Needed: a plate to hold the gear motor that turns a hanging wheel on our line-crawling drone. Origin is the wheel's axis, y up. Three posts with M3 threads in their ends stand at (-14.5, -76), (14.5, -76) and (-30, 19), and the plate lies on them.

The motor goes on the outer face. It has M3 holes 5 mm deep at (±9, -25) and (±9, 8), and a 10 mm boss round its shaft that stands 0.8 mm proud. Its 32 mm wide gearbox reaches from y = 14.5 down to -31.5, and a 24.4 mm motor can continues below. A shaft coupling turns behind the plate and ends 2.8 mm short of it. Peak torque is 1 N m and the motor weighs about 180 g. Ten a year.

The loads are small: 1 N m on posts 77 mm from the shaft is about 13 N. What matters is that the shaft lines up, so every hole belongs in one flat piece. It is laser-cut from 3.04 mm 7075 and drilled in a jig.

The thickness suits the screws. A button-head M3 x 8 with a 0.5 mm washer passes the plate and enters the motor by 4.5 mm of its 5. Head and washer stand 2.15 mm high and fit in the 2.8 mm before the coupling; a cap head would not.

The outline is a 40 mm wide strip from the lower posts up past the gearbox, with an ear reaching out to the third post. A 10.3 mm hole clears the boss by 0.15 mm all round and lets the shaft through. Behind the motor can, where nothing is fastened, a 26 mm hole takes out 4.5 g.

The model, in build123d:

```python
"""Worm motor plate. The wheel's axis is at WHEEL_AT, not at the program's origin; the plate lies on its posts at z = 0."""

import math
from build123d import *

SHEET = 3.04
CLEAR = {2.5: 2.9, 3: 3.4, 4: 4.5, 5: 5.5, 6: 6.6}
WHEEL_AT = (82, 140)
MOTOR_POSTS = [(67.5, 64), (96.5, 64), (52, 159)]
WORM_PLATE_OUTLINE = [(62, 58), (102, 58), (102, 156), (58, 165), (46, 165), (46, 154), (62, 132)]
WORM_BOSS = 10
WORM_SCREWS = [(-25, -9), (-25, 9), (8, -9), (8, 9)]
DOWN = (Align.CENTER, Align.CENTER, Align.MAX)


def turned_by(point, angle):
    c, s = math.cos(math.radians(angle)), math.sin(math.radians(angle))
    return (point[0] * c - point[1] * s, point[0] * s + point[1] * c)


def shifted(points, dx, dy=0):
    return [(x + dx, y + dy) for x, y in points]


def outline(points, radius):
    """A polygon with rounded corners."""
    area = sum(a[0] * b[1] - b[0] * a[1] for a, b in zip(points, [*points[1:], points[0]]))
    with BuildSketch() as sketch:
        Polygon(*(points if area > 0 else points[::-1]), align=None)
        if radius:
            fillet(sketch.vertices(), radius)
    return sketch.sketch


def holes(points, d, depth=None, face=Location()):
    """Holes into a face; without a depth they go right through."""
    with Locations(*[face * Pos(*point) for point in points]):
        Cylinder(d / 2, depth or 400, align=DOWN if depth else Align.CENTER, mode=Mode.SUBTRACT)


WORM_HOLES = shifted([turned_by(p, 90) for p in WORM_SCREWS], *WHEEL_AT)

with BuildPart() as plate:
    extrude(outline(WORM_PLATE_OUTLINE, 4), SHEET)
    holes([*MOTOR_POSTS, *WORM_HOLES], CLEAR[3])
    holes([WHEEL_AT], WORM_BOSS + 0.3)
    holes([(WHEEL_AT[0], 88)], 26)

result = plate.part
```
